- The first arm of a monitor mount. It swings on a post at the desk, and carries a second arm that turns on its upper end.
- Datum: the centre of its lower face, on the post's axis. The second axis is vertical too, 155 mm forward; the upper face lies 204 mm up.
- A plastic bush is pressed in at each end, from below and from above. Each is 32 mm in diameter at the mouth and narrows by 1 degree per side; they are 41.5 and 25.5 mm long, with 39 mm flanges. A 3 mm round rib, 6 mm long, on the back of each must stop it turning.
- M6 set screws enter from behind, 22.5 and 191.5 mm up.
- The post's tip has a flat wall, 4.1 mm in front of the axis, from 41.5 to 47.5 mm up. The arm must stop against it at 90 degrees to each side.
- A cable clip goes underneath, on one M4 screw.
- Load: 64 N, up to 400 mm from the upper axis in any direction.
- Light; 60,000 a year.

With the second arm folded sideways, the load's moment is 64 × 0.4 = 26 N m about a level axis. As this arm rises at 42 degrees, 26 × cos 42 = 19 N m of it twists the arm and 26 × sin 42 = 17 N m bends it sideways. The twist shapes it.

It is one die casting in aluminium A380, 39.8 mm wide, rising at 42 degrees between the sockets. It is open below, with 2.5 mm side walls and a 2.4 mm roof. An open channel is weak in twist, so a centre rib and crossed ribs, 1.8 mm thick at 42 mm pitch, tie the walls together.

The sockets and all draft stand upright, and the die parts on the sloping underside. It therefore opens straight, without slides. The sockets' 1 degree taper is the bushes' own, and grooves at their mouths take the ribs.

An 8 mm wide lug at the back of the lower socket swings over the post's tip and meets the flat wall at 90 degrees.

Only three holes are drilled and tapped: two M6 in bosses behind the sockets, and the M4. The arm is powder coated with its fits masked.

CAD program (CadQuery, mm):

```python
"""Lower arm."""

import cadquery as cq
from math import atan2, degrees, radians, tan

POST_H = 49
POST_GROOVE_Z = 24
POST_BORE = 18
SPIGOT_GROOVE_Z = 14
STEP_H, LUG_W = 6, 8  # a step on the post and a lug in the arm end the swing at the desk's edge
GROOVE_D = 22.5
TAPER = 1
SOCKET_D = 32
KEY_D = 3
KEY_L = 6
FLANGE_T = 1.5
ARM_W, ARM_H, ARM_UNDER, ARM_SLOPE, ARM_WALL, ARM_DRAFT = 39.8, 204, 24, 0.9, 2.5, 0.6
ARM_REACH, ARM_DEPTH, ARM_ROOF, ARM_ROUND = 155, 42, 3.2, 10
RIB_T, RIB_Z, RIB_START, RIB_PITCH, RIB_FILLET = 1.8, 10, 39, 42, 1.6  # the crossed ribs carry the twist of the folded arm
ARM_CLIP_Y, CLIP_BOSS, EJECTOR_D, SLEEVE_H = 103, (19, 7.2), 5, 26
GRUB_BOSS_Y, GRUB_BOSS_D, CLIP_TAP, CLIP_DRILL = 19, 11, 9, 11
DRAFT = 1


def lean(depth, angle=DRAFT):
    return depth * tan(radians(angle))


POST_BUSH_H = POST_H - STEP_H
ARM_CLIP = (0, -ARM_CLIP_Y, ARM_UNDER + ARM_SLOPE * ARM_CLIP_Y)
GRUBS = [(0, POST_GROOVE_Z - FLANGE_T), (-ARM_REACH, ARM_H + FLANGE_T - SPIGOT_GROOVE_Z)]


def cone(bottom, top, height, at=(0, 0, 0)):
    """An upright cone standing on the point at."""
    return cq.Workplane(obj=cq.Solid.makeCone(bottom, top, height, cq.Vector(*at), cq.Vector(0, 0, 1)))


def bush_key(play=0):
    r, length = KEY_D / 2 + play, KEY_L + 5 * play
    return cone(r, r - lean(length, 2), length, (0, SOCKET_D / 2 - 0.2, 0))


def arm_beam(inset=0):
    width = ARM_W - 2 * inset
    return (
        cq.Workplane("XY", origin=(0, -ARM_REACH / 2, 0))
        .slot2D(ARM_REACH + width, width, 90)
        .extrude(ARM_DEPTH - inset, taper=ARM_DRAFT)
        .faces(">Z")
        .edges()
        .fillet(ARM_ROUND - inset)
    )


def arm_hollow():
    """The open underside of the level arm, with its ribs and bosses left standing."""
    roof, half, r = ARM_DEPTH - ARM_ROOF, ARM_W / 2 - ARM_WALL, RIB_FILLET
    cross = degrees(atan2(half, RIB_PITCH / 2))
    nodes = [(0, -RIB_START - i * RIB_PITCH) for i in range(3)]
    boss_at = (0, 2 - ARM_CLIP_Y)
    ends = [(0, 0), (0, -ARM_REACH)]

    plan = (
        cq.Sketch()
        .push([(0, -ARM_REACH / 2)])
        .rect(2 * half, ARM_REACH)
        .reset()
        .push(ends)
        .circle(ARM_W / 2, mode="s")
        .reset()
        .vertices()
        .fillet(r)
    )
    mouth = cq.Workplane("XY").placeSketch(plan).extrude(RIB_Z, taper=DRAFT)

    # the cells between the ribs, drawn small and grown to round their corners
    inset, rib = r + lean(RIB_Z), RIB_T + 2 * r
    cells = (
        cq.Workplane("XY")
        .pushPoints([(0, -ARM_REACH / 2)])
        .rect(2 * (half - inset), ARM_REACH)
        .extrude(RIB_Z)
        .pushPoints(ends)
        .circle(ARM_W / 2 + inset)
        .cutThruAll()
        .pushPoints([(0, -RIB_START - ARM_REACH / 2)])
        .rect(rib, ARM_REACH)
        .cutThruAll()
    )
    for x, y in nodes:
        for way in (1, -1):
            cells = cells.cut(
                cq.Workplane("XY")
                .box(rib, 60, 3 * RIB_Z)
                .rotate((0, 0, 0), (0, 0, 1), way * cross)
                .translate((x, y, 0))
            )
    cells = (
        cells.pushPoints([boss_at])
        .slot2D(CLIP_BOSS[0] + 2 * r + 0.2, CLIP_BOSS[1] + 2 * r + 0.2, 90)
        .cutThruAll()
        .pushPoints([nodes[1]])
        .circle(EJECTOR_D / 2 + r + 0.2)
        .cutThruAll()
        .faces(">Z")
        .wires()
        .toPending()
        .offset2D(r)
        .extrude(roof - RIB_Z, taper=DRAFT, combine=False)
    )

    envelope = (
        cq.Workplane("XY", origin=(0, 0, -1))
        .box(2 * (half + 0.2), 2 * ARM_REACH, roof + 1, centered=(True, True, False))
        .edges("|Y and >Z")
        .fillet(ARM_ROUND - ARM_WALL)
    )
    ejector_boss = cone(EJECTOR_D / 2 - 0.3, EJECTOR_D / 2, RIB_Z - 1, (*nodes[1], 1))
    clip_boss = (
        cq.Workplane("XY", origin=(*boss_at, RIB_Z))
        .slot2D(*CLIP_BOSS, 90)
        .extrude(-RIB_Z - 1, taper=0.7)
    )
    return mouth.union(cells).intersect(envelope).cut(ejector_boss).cut(clip_boss)


def sloped(level):
    """The arm is drawn level on its parting plane; shearing it to the slope keeps its sockets and its draft upright."""
    shear = cq.Matrix([[1, 0, 0, 0], [0, 1, 0, 0], [0, -ARM_SLOPE, 1, ARM_UNDER], [0, 0, 0, 1]])
    return cq.Workplane(obj=level.val().transformGeometry(shear))


def arm_casting():
    r, sleeve_z, socket_h = ARM_W / 2, ARM_H - SLEEVE_H, POST_BUSH_H - FLANGE_T + 0.5
    roof = ARM_DEPTH - ARM_ROOF

    level = (
        arm_beam()
        .union(cone(r - lean(45, ARM_DRAFT), r, 45, (0, 0, -45)))
        .union(cone(r, r - lean(62, ARM_DRAFT), 62, (0, -ARM_REACH, 0)))
    )
    grub_boss = cone(GRUB_BOSS_D / 2 + 0.5, GRUB_BOSS_D / 2, 33).edges(">Z").fillet(3)
    for y, z in ((0, 0), (-ARM_REACH, 34)):  # bosses for the grub screws
        level = level.union(grub_boss.translate((0, y + GRUB_BOSS_Y, z)))
    level = level.cut(arm_hollow()).cut(cone(15, 14, roof + 20, (0, 0, -20)).edges(">Z").fillet(5))

    x, y0, y1 = LUG_W / 2, POST_BORE / 2 - 2, SOCKET_D / 2
    lug_plan = (
        cq.Sketch()
        .polygon([(-x, y0), (x, y0), (x, y1), (-x, y1), (-x, y0)])
        .vertices("<Y")
        .fillet(1)
    )
    lug = (
        cq.Workplane("XY", origin=(0, 0, socket_h))
        .placeSketch(lug_plan)
        .extrude(20, taper=-DRAFT)
        .intersect(sloped(arm_beam(1)))
    )

    arm = (
        sloped(level)
        .intersect(cq.Workplane("XY").box(60, 3 * ARM_REACH, ARM_H, centered=(True, True, False)))
        .cut(cone(SOCKET_D / 2, SOCKET_D / 2 - lean(socket_h, TAPER), socket_h))
        .union(lug)
        .cut(cone(SOCKET_D / 2 - lean(SLEEVE_H, TAPER), SOCKET_D / 2, SLEEVE_H, (0, -ARM_REACH, sleeve_z)))
        .cut(cone(18.2, 17, 40, (0, -ARM_REACH, sleeve_z - 40)))
    )
    for x in (-2.4, 2.4):
        arm = arm.union(cone(1.3, 1.6, 8, (x, 16.3 - ARM_REACH, sleeve_z - 8)))  # ribs under the sleeve

    key = bush_key(0.1)
    return arm.cut(key).cut(key.rotate((0, 0, 0), (0, 1, 0), 180).translate((0, -ARM_REACH, ARM_H)))


arm = arm_casting()
for y, z in GRUBS:
    arm = arm.cut(cq.Workplane("XZ", origin=(0, y + GROOVE_D / 2, z)).circle(3).extrude(-14))  # M6

clip_plane = cq.Plane(origin=ARM_CLIP, xDir=(1, 0, 0), normal=(0, ARM_SLOPE, 1))
arm = arm.cut(cq.Workplane(clip_plane).circle(2).extrude(CLIP_TAP))  # M4
arm = arm.cut(cq.Workplane(clip_plane).circle(1.65).extrude(CLIP_DRILL))

result = arm
```
